Each corner of our machine frame stands on one M16 levelling foot, and something has to pass the load from its thread to the frame: 800 a year.

Set the datum at the foot's axis. Two uprights meet there, face to face, each 80 x 40 mm, so together they cover an 80 mm square. They offer four M8 threads, 20 mm deep, at the corners of a 40 mm square round the axis. A 2 mm floor sheet lies between, with a 9 mm hole under each thread. The spindle may rise past your part: on the axis the sheet has a 17 mm hole, and the uprights have a pocket 17 mm square and 34 mm high.

Below, the spindle carries a lock nut 24 mm across flats and 8 mm high, which tightens against your part. With the foot screwed right in, 21 mm are free between sheet and nut.

On an uneven floor two feet carry the whole machine, 2.4 kN each. Floors get mopped.

A thread in the soft aluminium uprights would wear with every levelling, so the M16 thread goes into a steel plate. S235 is cut to a 70 mm square, then tapped and countersunk, and zinc-plated against mop water. It stays 5 mm inside the uprights on each side, and its rounded corners don't catch.

The thickness of 16 mm gives the thread one full diameter of length. It also leaves 5 of the 21 mm as a reserve. The load puts 2400 / 157 = 15 MPa on the spindle, and the uprights bear on the plate close round it, so bending is slight.

Four M8 countersunk screws sit flush in the lower face. Their countersinks start 19.3 mm from the axis. The nut's corners reach 13.9 mm, so it turns freely on flat metal. An M8 x 30 passes plate and sheet, and has 12 mm in the upright.

The model, in build123d:

```python
"""Foot plate."""

from build123d import *

Z = Vector(0, 0, 1)
PITCH = {2: 0.4, 3: 0.5, 4: 0.7, 5: 0.8, 6: 1, 8: 1.25, 10: 1.5, 12: 1.75, 16: 2}
TAP_DRILL = {3: 2.5, 4: 3.3, 5: 4.2, 6: 5, 8: 6.8, 10: 8.5, 12: 10.2, 16: 14}
CLEAR = {3: 3.4, 4: 4.5, 5: 5.5, 6: 6.6, 8: 9}
COUNTERSINK = {3: 6.8, 4: 9.1, 5: 11.3, 6: 13.6, 8: 18}
GRID = 40
FOOT_PLATE = (70, 16)
HOLES = []  # the hole table of what has been built, for the drilling programs


def corners(x, y, z=0):
    return [Vector(sx * x / 2, sy * y / 2, z) for sx in (-1, 1) for sy in (-1, 1)]


def outline(plane, points):
    """A closed sketch through (u, v) corners; a third number chamfers that corner."""
    path = []
    for before, here, after in zip(points[-1:] + points[:-1], points, points[1:] + points[:1]):
        corner = Vector(here[:2])
        path += [corner + (Vector(other[:2]) - corner).normalized() * here[2] for other in (before, after)] if len(here) > 2 else [corner]
    if sum(a.cross(b).Z for a, b in zip(path, path[1:] + path[:1])) < 0:
        path.reverse()
    with BuildSketch(plane) as sketch:
        Polygon(*path, align=None)
    return sketch.sketch


def holes(places, along, d, depth, tap=False, blind=False, ream=False, sink=0, bore=None, pitch=None):
    """Drills from each place along a direction ("in": toward the axis given with it). bore: a counterbore (diameter, depth). A blind hole ends in the drill's point."""
    tools = []
    drill = (d - pitch if pitch else TAP_DRILL[d]) if tap else d - 0.2 if ream else d
    reach = depth + (2 * (pitch or PITCH[d]) if tap else 1 if ream else 0) * blind
    mouth = [(bore[0], 0), bore, (d, bore[1])] if bore else [(sink, 0), (d, (sink - d) / 2)] if sink else [(d, 0)]
    tip = [(drill, depth), (drill, reach)] * (reach > depth) + [(0, reach + 0.3 * drill * blind)]
    tool = Solid.revolve(outline(Plane.XZ, [(u / 2, v) for u, v in [(0, 0), *mouth, (d, depth), *tip]]).face(), 360, Axis.Z)
    for at in map(Vector, places):
        way = (along[1] * at.dot(along[1]) - at).normalized() if isinstance(along, tuple) else along
        tools.append(Plane(at, z_dir=way).location * tool)
        HOLES.append(dict(at=at, along=way, d=d, depth=depth, drill=drill, reach=reach, tap=tap, blind=blind, ream=ream, sink=sink, bore=bore, pitch=pitch))
    add(tools, mode=Mode.SUBTRACT)


def make_plate(x, y, thickness, radius=0, places=(), hole=0):
    """A flat rectangle with cut holes: covers and panels."""
    with BuildPart() as plate:
        with BuildSketch():
            RectangleRounded(x, y, radius) if radius else Rectangle(x, y)
            if places:
                with Locations(*places):
                    Circle(hole / 2, mode=Mode.SUBTRACT)
        extrude(amount=thickness)
    return plate.part


side, thick = FOOT_PLATE
with BuildPart() as plate:
    add(make_plate(side, side, thick, 6))
    holes(corners(GRID, GRID), Z, CLEAR[8], thick, sink=COUNTERSINK[8])
    holes([(0, 0, 0)], Z, 16, thick, tap=True)

result = plate.part
```
